- Closes the left rear gear train of a toy car and carries the outer ends of its shafts. 60,000 a year.
- Datum: wheel axis and the car's mid-plane. Positions are (rearwards, up); depths count outwards from the mid-plane, in mm.
- Chassis wall at 38. Three 5.4 mm bosses end at 50.6, at (-21.2, 0), (15, 15.2) and (1, -21.6), for 2.6 mm screws.
- Output shaft: 9 mm at (0, 0), shoulder at 49.8. Its 33.1 mm gear spans 44.3 to 49.3. The wheel rim starts at 56.6.
- Idler pin: 2 mm at (18.8, -6.4), ending at 52.9. Its 27.7 mm gear starts at 39.3, and the small gear on it ends at 49.8.
- Pinion: at (27, 8), ending at 46.8; it must not creep out of mesh.
- A spur at (27, 18.8), 2.2 wide and reaching out to 40.4, pushes up with about 3.6 N and needs a stop.
- The wheel puts 3.2 N on the shaft at 68.5, and at stall the teeth add 14 N at 46.8; the inner bearing is centred at 40.3.
- Keep out hair and fluff.

The bearing sets the design. The wheel loads it with 3.2 x (68.5 - 40.3)/(52.7 - 40.3) = 7.3 N, and the teeth with 14 x (46.8 - 40.3)/(52.7 - 40.3) = 7.3 N. On a 9 mm shaft and 5.4 mm of length that is 0.3 MPa together, so a greased plain bore of 9.2 mm in the housing itself will do.

The housing is an ABS tray with 1.5 mm walls and 0.8 degrees of draft, injection moulded in a two-plate mould that parts at the rim against the chassis. Three collars, 5.5 mm in the bore and 1.2 mm deep, fit over the chassis bosses and centre the bearing. The screws pass through 2.9 mm holes and locate nothing.

A blind 2.05 mm pocket takes the idler pin. A 3 mm pip stops 0.5 mm short of the pinion, so it can't walk off. The underside of the top wall lies just over the spur and holds it down.

CAD program (OpenSCAD, mm):

```openscad
// Left gear housing.

$fn = 96;
eps = 0.01;

THIN = 1.5;
DRAFT = 0.8;
PIN_DRAFT = 0.6;
CLEAR_D = 2.9;
BOSS_D = 5.4;
LIP_PLAY = 0.1;
REAR_R = 46;
MODULE = 0.6;
PINION_Z = 10;
WHEEL_Z = 45;
IDLER_Z = 12;
OUTPUT_Z = 54;
BACKLASH = 0.1;
MOTOR_Y = 27;
MOTOR_Z = 54;
FIRST_CENTRES = MODULE * (PINION_Z + WHEEL_Z) / 2 + BACKLASH;
SECOND_CENTRES = MODULE * (IDLER_Z + OUTPUT_Z) / 2 + BACKLASH;
MOTOR_REACH = norm([MOTOR_Y, MOTOR_Z - REAR_R]);
TO_IDLER = acos(MOTOR_Y / MOTOR_REACH)
    - acos((pow(MOTOR_REACH, 2) + pow(SECOND_CENTRES, 2) - pow(FIRST_CENTRES, 2)) / (2 * MOTOR_REACH * SECOND_CENTRES));
IDLER_Y = SECOND_CENTRES * cos(TO_IDLER);
IDLER_DROP = -SECOND_CENTRES * sin(TO_IDLER);
MOTOR_X = 35.6;
MOTOR_SHAFT_L = 10;
SHAFT_END = MOTOR_X + MOTOR_SHAFT_L;
PINION_CAP = 1.2;
GEARS_END = 49.8;
STUB_D = 9;
RUN = 0.2;
GEAR_PIN_D = 2;
GEAR_PIN_L = 16;
GEAR_PIN_X = 36.9;
HOUSING = [[-27, -5], [-5, -27], [23.6, -27], [35.6, -13], [35.6, 6], [33.6, 20.3], [-8, 20.3], [-27, 5]];
HOUSING_R = 5;
HOUSING_FLOOR = 50.6;
HOUSING_BEARING = 55.4;
HOUSING_SCREWS = [[-21.2, 0], [15, 15.2], [1, -21.6]];
SIDE_X = 38;

top = HOUSING_FLOOR + THIN;

// The housing's rounded outline, drawn in by the given distance.
module plan(by) {
    offset(r = HOUSING_R - by) offset(delta = -HOUSING_R) polygon(HOUSING);
}

// The outline as a block that narrows towards its end.
module block(wall, start, end) {
    hull() {
        translate([0, 0, start]) linear_extrude(eps) plan(wall);
        translate([0, 0, end - eps]) linear_extrude(eps) plan(wall + (end - start) * tan(DRAFT));
    }
}

// A round boss or core pin, d across at start; with draft it narrows towards its end.
module post(u, v, d, start, end, draft = DRAFT) {
    high = abs(end - start);
    end_r = d / 2 - high * tan(draft);
    translate([u, v, min(start, end)])
        cylinder(h = high, r1 = start < end ? d / 2 : end_r, r2 = start < end ? end_r : d / 2);
}

module collar(y, z) {
    difference() {
        post(y, z, BOSS_D + 3.4, HOUSING_FLOOR + 0.5, GEARS_END - 0.4);
        post(y, z, BOSS_D + LIP_PLAY, HOUSING_FLOOR + eps, 45, -5);
    }
}

module left_gear_housing() {
    difference() {
        union() {
            difference() {
                block(0, SIDE_X, top);
                block(THIN, SIDE_X - eps, HOUSING_FLOOR);
            }
            post(0, 0, STUB_D + 3.8, GEARS_END + RUN, HOUSING_BEARING);
            post(IDLER_Y, -IDLER_DROP, 5.4, GEARS_END + RUN, top + 2.1);
            // the pinion can't walk out of mesh past this pip
            post(MOTOR_Y, MOTOR_Z - REAR_R, 3, HOUSING_FLOOR + eps, SHAFT_END + PINION_CAP + 0.5);
            // they centre the wheel's outer bearing on the chassis's three bosses
            for (p = HOUSING_SCREWS) collar(p[0], p[1]);
        }
        post(0, 0, STUB_D + RUN, HOUSING_BEARING + eps, GEARS_END, -PIN_DRAFT);
        post(0, 0, STUB_D + 1 + 2 * eps, GEARS_END + RUN - eps, GEARS_END + RUN + 0.4, 45);
        post(IDLER_Y, -IDLER_DROP, GEAR_PIN_D + 0.05, 45, GEAR_PIN_X + GEAR_PIN_L + 0.1, 0);
        for (p = HOUSING_SCREWS) post(p[0], p[1], CLEAR_D, 45, 60, 0);
    }
}

left_gear_housing();
```
